This part fills the inside of a splitter adapter and fixes its copper before the PVC grip is moulded over it.

Origin: inlet mouth, centreline, mid height; x runs to the outlets, y across, z up. The pin carrier's rear face (22 x 14.4 mm) is at x = 23.8, with two pockets 2.4 x 8.4, 4.5 deep, at y = ±3.5. The outlets' covers end at x = 47.7, y = ±16.25, inside heads 22.9 x 15.7 that run on to 51.7.

Three 1 mm bars have trunks at y = 7, -7 and 0, with undersides at z = -5, 0 and 4. Their crossbars lie at x = 38.8 to 41.7. Pin tails reach x = 29.1; contact tails start at 44.3.

The covers stand 20 MPa; no bar, pin or cover may shift. Solder melts at 227 C. The grip outside is 25.4 x 17.6 mm at the front and 58 x 19 at the rear. Conductors reach 70 C. 100,000 a year.

The danger is melt pushing the bars together, so the shape follows the steel that holds them. Windows 7 x 2.4 mm above and below each trunk let blades pinch the bar. Other pockets let steel back each pin's tail and press both covers onto their seats.

The material is PVC, insert moulded, because it flows well below the solder's 227 C. The block is 14.4 mm thick, which leaves the grip a skin above and below of 1.6 mm at the neck and 2.3 at the shoulder. Solid, it would cool slowly and sink, so further pockets 3 mm wide core it out. Three of them go right through, and the grip keys into them all. The coring pockets have 1 degree of draft.

The melt also fills the carrier's two pockets, and a 3 mm tongue reaches forward between the outlet heads.

The part in FreeCAD (millimetres):

```python
"""Premould."""

import math
import FreeCAD as App
import Part
from FreeCAD import Vector

DRAFT = 0.5
POLE_PITCH, EARTH_OFFSET = 14, 4
LINE, NEUTRAL, EARTH = (POLE_PITCH / 2, -EARTH_OFFSET / 2), (-POLE_PITCH / 2, -EARTH_OFFSET / 2), (0, EARTH_OFFSET / 2)
POLES = [(*LINE, -1), (*NEUTRAL, 1), (*EARTH, 1)]  # y, z and the way of the tangs: the line's point down
BETWEEN_POLES = ((POLE_PITCH / 4, 0), (-POLE_PITCH / 4, 0))
SHROUD_L = 20
RECESS_DEPTH = 17
PIN_W, PIN_T = 4, 2
NOSE_L, NOSE_PITCH = 18.5, 32.5
NOSES = (NOSE_PITCH / 2, -NOSE_PITCH / 2)
SHOULDER_X = 53
SHOULDER_W = 58
NECK_W = 25.4
FLANK_X, FLANK_ANGLE, FLANK_R, CORNER_R = 28, 45, 21, 6
SIDE_DRAFT = 2
CARRIER_NECK_L = 1.8
CARRIER_HEAD_L = 2
CARRIER_POCKET, CARRIER_POCKET_DEPTH = (2.4, 8.4, 1), 4.5  # width, height, radius
CARRIER_L = SHROUD_L - RECESS_DEPTH + CARRIER_NECK_L + CARRIER_HEAD_L  # from the shroud's floor
CARRIER_END = RECESS_DEPTH + CARRIER_L
HOUSING_NECK_L = 1.3
HOUSING_HEAD = (22.9, 15.7, 3.2)
FLANGE_T = 1.2
COVER_T = 2.8
PLAY = 0.05  # a side, for the solder between bars and tails
FACE_X = SHOULDER_X + NOSE_L
HOUSING_L = FLANGE_T + HOUSING_NECK_L + NOSE_L  # from the cover's seat
HOUSING_X = FACE_X - HOUSING_L
COVER_X = HOUSING_X - COVER_T
STRIP_T = 0.6
CHANNEL_W = 3
PIN_TAIL, CONTACT_TAIL = (1, 1.8, 2.5), (0.5, 1.3, 1.6)  # lengths of land, notch and tang
TANG_PROUD, STAKE_H, TAIL_R = 0.6, 0.45, 0.3
BAR_T, BAR_W, BAR_R, TRUNK_W, LUGS_W = 1, CHANNEL_W - 2 * PLAY, 0.5, 5.2, 4.4
CROSS_GAP, MITRE, MITRE_INSIDE = 2.6, 4.9, 2.6
TAIL_TOP = PIN_W / 2 + BAR_T + TANG_PROUD
PREMOULD_INSET, PREMOULD_H, PREMOULD_R = 1.7, 14.4, 2.5
TONGUE_W, TONGUE_L = 14, 3  # between the housings' heads
POCKET_W, POCKET_DRAFT = 3, 1
TOP_POCKETS = [(27.2, NEUTRAL[0], 4.4, 0, 3.1), (40.1, 18.2, 5, FLANK_ANGLE, -2.5),
               *[(45, nose + y, 3.4, 0, 3.1) for nose in NOSES for y in (-6, 6)]]
BOTTOM_POCKETS = [(40.1, -17.5, 5, -FLANK_ANGLE, -1.5),
                  *[(47, nose, 7.6, 0, -1.5) for nose in NOSES]]  # the steel of these two holds the covers on their seats
THROUGH_POCKETS = [(34.8, 12.9, 4.4, FLANK_ANGLE), (34.8, -12.9, 4.4, -FLANK_ANGLE), (45.2, 0, 9, 90)]
BACKING_X, BACKING_L = 26.8, 3.8  # pockets of the steel that backs each pin's tail
STEADY_X, STEADY_L, STEADY_W = 34.4, 7, 2.4  # windows of the blades that pinch each bar's trunk against the melt


def rounded(corners, z=0):
    """The edges of an outline from corners (x, y, radius)."""
    points = [Vector(x, y, z) for x, y, _ in corners]
    count = len(points)
    bends = []
    for i, (_, _, r) in enumerate(corners):
        corner = points[i]
        if not r:
            bends.append((corner, None, corner))
            continue
        back = (points[i - 1] - corner).normalize()
        ahead = (points[(i + 1) % count] - corner).normalize()
        half_angle = back.getAngle(ahead) / 2
        reach = r / math.tan(half_angle)
        middle = corner + (back + ahead).normalize() * (r / math.sin(half_angle) - r)
        bends.append((corner + back * reach, middle, corner + ahead * reach))
    edges = []
    for i, (start, middle, end) in enumerate(bends):
        if middle is not None:
            edges.append(Part.Arc(start, middle, end).toShape())
        edges.append(Part.makeLine(end, bends[(i + 1) % count][0]))
    return edges


def rounded_rect(w, h, r, z=0):
    return rounded([(-w / 2, -h / 2, r), (w / 2, -h / 2, r), (w / 2, h / 2, r), (-w / 2, h / 2, r)], z)


def slot_outline(length, width, z=0):
    a, r = (length - width) / 2, width / 2
    return [
        Part.makeLine(Vector(-a, -r, z), Vector(a, -r, z)),
        Part.Arc(Vector(a, -r, z), Vector(a + r, 0, z), Vector(a, r, z)).toShape(),
        Part.makeLine(Vector(a, r, z), Vector(-a, r, z)),
        Part.Arc(Vector(-a, r, z), Vector(-a - r, 0, z), Vector(-a, -r, z)).toShape(),
    ]


def prism(edges, height):
    return Part.Face(Part.Wire(edges)).extrude(Vector(0, 0, height))


def drafted(first, last):
    """A solid with flat and conical sides between two parallel outlines, edge to edge."""
    faces = [Part.Face(Part.Wire(first)), Part.Face(Part.Wire(last))]
    for a, b in zip(first, last):
        a_start, a_end = a.valueAt(a.FirstParameter), a.valueAt(a.LastParameter)
        b_start, b_end = b.valueAt(b.FirstParameter), b.valueAt(b.LastParameter)
        if isinstance(a.Curve, Part.Circle):
            angle = math.degrees(a.LastParameter - a.FirstParameter)
            faces.append(Part.makeLine(a_start, b_start).revolve(a.Curve.Center, a.Curve.Axis, angle))
        else:
            faces.append(Part.Face(Part.makePolygon([a_start, a_end, b_end, b_start, a_start])))
    shell = Part.makeShell(faces)
    shell.sewShape()
    solid = Part.makeSolid(shell)
    if solid.Volume < 0:
        solid.reverse()
    return solid


def plug(size, position, depth, draft):
    """A rounded block that narrows from its position towards -x."""
    w, h, r = size
    inset = depth * math.tan(math.radians(draft))
    solid = drafted(rounded_rect(w, h, r), rounded_rect(w - 2 * inset, h - 2 * inset, r - inset, -depth))
    # Width along y, height along z.
    solid.Placement = App.Placement(position, App.Rotation(Vector(1, 1, 1), 120))
    return solid


def tail_outline(land, notch, tang):
    """The corners of a staked tail, from its upper edge round its end: (distance behind its moulding, height, radius)."""
    seat, front, end = PIN_W / 2, land + notch, land + notch + tang
    lip, bar_top = front - tang * (TANG_PROUD / STAKE_H - 1), seat + BAR_T
    return [(land, TAIL_TOP, 0), (land, seat, 0), (front, seat, 0),
            (front, bar_top, 0), (lip, bar_top, 0), (lip, bar_top + STAKE_H, TAIL_R), (end, bar_top + STAKE_H, TAIL_R),
            (end, -seat, TAIL_R)]


def make_tail(lengths, thickness):
    """A flat tail along +x, with its moulding's face at x = 0."""
    corners = [(0, TAIL_TOP, 0), *tail_outline(*lengths), (0, -PIN_W / 2, 0)]
    tail = prism(rounded(corners), thickness)
    return tail.rotated(Vector(0, 0, 0), Vector(1, 0, 0), 90).translated(Vector(0, thickness / 2, 0))


def housing_head(y):
    return plug(HOUSING_HEAD, Vector(HOUSING_X + FLANGE_T, y, 0), FLANGE_T + COVER_T, DRAFT)


def bar_outline():
    """A trunk from the pin, a crossbar, and to each nose a finger that lies between two tails, with lugs in their notches."""
    land, notch, tang = CONTACT_TAIL
    cover = COVER_X - CARRIER_END
    end, neck, front = cover - land - PLAY, cover - land - notch + PLAY, cover - land - notch - tang - CROSS_GAP
    back, y, w, lug, r = front - BAR_W, NOSE_PITCH / 2, BAR_W / 2, LUGS_W / 2, BAR_R
    half = [(PIN_TAIL[0] + PLAY, TRUNK_W / 2, r), (back, TRUNK_W / 2, r), (back, y + w - MITRE, r), (back + MITRE, y + w, r),
            (neck, y + w, 0), (neck, y + lug, TAIL_R), (end, y + lug, TAIL_R), (end, y - lug, TAIL_R), (neck, y - lug, TAIL_R), (neck, y - w, 0),
            (front + MITRE_INSIDE, y - w, r), (front, y - w - MITRE_INSIDE, r)]
    return [(x, -y, r) for x, y, r in half] + half[::-1]


def make_bar():
    """One shape serves all three poles. Its origin lies on the pole's axis, in the carrier's rear face."""
    land, notch, tang = PIN_TAIL
    # The hole for the pin's tang.
    slot = Part.makeBox(tang + 2 * PLAY, PIN_T + 2 * PLAY, BAR_T,
                        Vector(land + notch - PLAY, -PIN_T / 2 - PLAY, PIN_W / 2))
    return prism(rounded(bar_outline(), PIN_W / 2), BAR_T).cut(slot)


def make_conductor():
    """One pole's bar with the tails of its pin and contacts, about the pole's axis."""
    conductor = [part.translated(Vector(CARRIER_END, 0, 0)) for part in (make_tail(PIN_TAIL, PIN_T), make_bar())]
    strip = make_tail(CONTACT_TAIL, STRIP_T).rotated(Vector(0, 0, 0), Vector(0, 0, 1), 180)
    wall = (CHANNEL_W + STRIP_T) / 2
    for nose in NOSES:
        for y in (-wall, wall):
            conductor.append(strip.translated(Vector(COVER_X, nose + y, 0)))
    return conductor


def plan(inset):
    """The Y of the grip seen from above, drawn on past both its ends."""
    neck, shoulder = NECK_W / 2, SHOULDER_W / 2
    corner_x = FLANK_X + (shoulder - neck) / math.tan(math.radians(FLANK_ANGLE))
    shift = inset * math.tan(math.radians(FLANK_ANGLE / 2))
    half = [(RECESS_DEPTH - 5, neck - inset, 0), (FLANK_X + shift, neck - inset, FLANK_R + inset),
            (corner_x + shift, shoulder - inset, CORNER_R - inset), (FACE_X, shoulder - inset, 0)]
    return rounded([(x, -y, r) for x, y, r in half] + half[::-1])


def premould_sides(width):
    """The drafted side walls, rounded towards the upper face, as strips along the plan."""
    top, up = PREMOULD_H / 2, Vector(0, 0, 1)
    lean = top * math.tan(math.radians(SIDE_DRAFT))
    profile = Part.Face(Part.Wire(rounded([(0, 0, 0), (width, 0, 0), (width, top, 0), (lean, top, PREMOULD_R)])))
    strips = []
    for edge in plan(PREMOULD_INSET):
        start, end = edge.valueAt(edge.FirstParameter), edge.valueAt(edge.LastParameter)
        along = edge.tangentAt(edge.FirstParameter)
        if abs(along.x) < 0.001:  # the plan's ends have no wall
            continue
        section = profile.copy()
        section.Placement = App.Placement(start, App.Rotation(up.cross(along), up, along, "XYZ"))
        if isinstance(edge.Curve, Part.Circle):
            angle = math.degrees(edge.LastParameter - edge.FirstParameter)
            strips.append(section.revolve(edge.Curve.Center, edge.Curve.Axis, angle))
        else:
            strips.append(section.extrude(end - start))
    return strips


def premould_outside():
    length = COVER_X - CARRIER_END
    top = PREMOULD_H / 2
    between_ends = Part.makeBox(length, 2 * SHOULDER_W, 2 * PREMOULD_H, Vector(CARRIER_END, -SHOULDER_W, -PREMOULD_H))
    inset = top * math.tan(math.radians(POCKET_DRAFT))
    tongue = drafted(
        rounded_rect(2 * TONGUE_L, TONGUE_W, 0),
        rounded_rect(2 * TONGUE_L - 2 * inset, TONGUE_W - 2 * inset, 0, top),
    ).translated(Vector(COVER_X, 0, 0))
    side_w = PREMOULD_R + 0.5  # takes in the rounding and the draft
    middle = prism(plan(PREMOULD_INSET + side_w), top)
    upper = middle.multiFuse(premould_sides(side_w)).removeSplitter()
    upper = upper.common(between_ends).fuse(tongue).removeSplitter()
    return upper.fuse(upper.mirror(Vector(0, 0, 0), Vector(0, 0, 1))).removeSplitter()


def core(x, y, z, length, width, way, draft, angle=0):
    """A slot-shaped core that widens from z upward (way 1) or downward (way -1)."""
    growth = 2 * PREMOULD_H * math.tan(math.radians(draft))
    solid = drafted(slot_outline(length, width), slot_outline(length + growth, width + growth, way * PREMOULD_H))
    solid.Placement = App.Placement(Vector(x, y, z), App.Rotation(Vector(0, 0, 1), angle))
    return solid


def pocket_cores(way):
    """The steel that forms the premould's pockets from above (way 1) or from below (way -1)."""
    pockets = (TOP_POCKETS if way > 0 else BOTTOM_POCKETS) + [(*pocket, 0) for pocket in THROUGH_POCKETS]
    cores = [core(x, y, floor, length, POCKET_W, way, POCKET_DRAFT, angle) for x, y, length, angle, floor in pockets]
    for y, z, up in POLES:
        trunk_z = z + up * (PIN_W + BAR_T) / 2
        cores.append(core(STEADY_X, y, trunk_z + way * BAR_T / 2, STEADY_L, STEADY_W, way, DRAFT))
        if way == -up:
            cores.append(core(BACKING_X, y, z - up * PIN_W / 2, BACKING_L, POCKET_W, way, POCKET_DRAFT))
    return cores


def make_premould():
    premould = premould_outside()
    for way in (1, -1):
        for steel in pocket_cores(way):
            premould = premould.cut(steel)
    for y in NOSES:
        premould = premould.cut(housing_head(y))
    conductor = make_conductor()
    for y, z, up in POLES:
        turn = 0 if up > 0 else 180
        premould = premould.cut([part.rotated(Vector(0, 0, 0), Vector(1, 0, 0), turn).translated(Vector(0, y, z))
                                 for part in conductor])
    # The premould fills the carrier's pockets between the pins.
    for y, z in BETWEEN_POLES:
        pocket = plug(CARRIER_POCKET, Vector(CARRIER_END, y, z), CARRIER_POCKET_DEPTH, POCKET_DRAFT)
        premould = premould.fuse(pocket)
    return premould.removeSplitter()


result = make_premould()
Part.show(result)
```
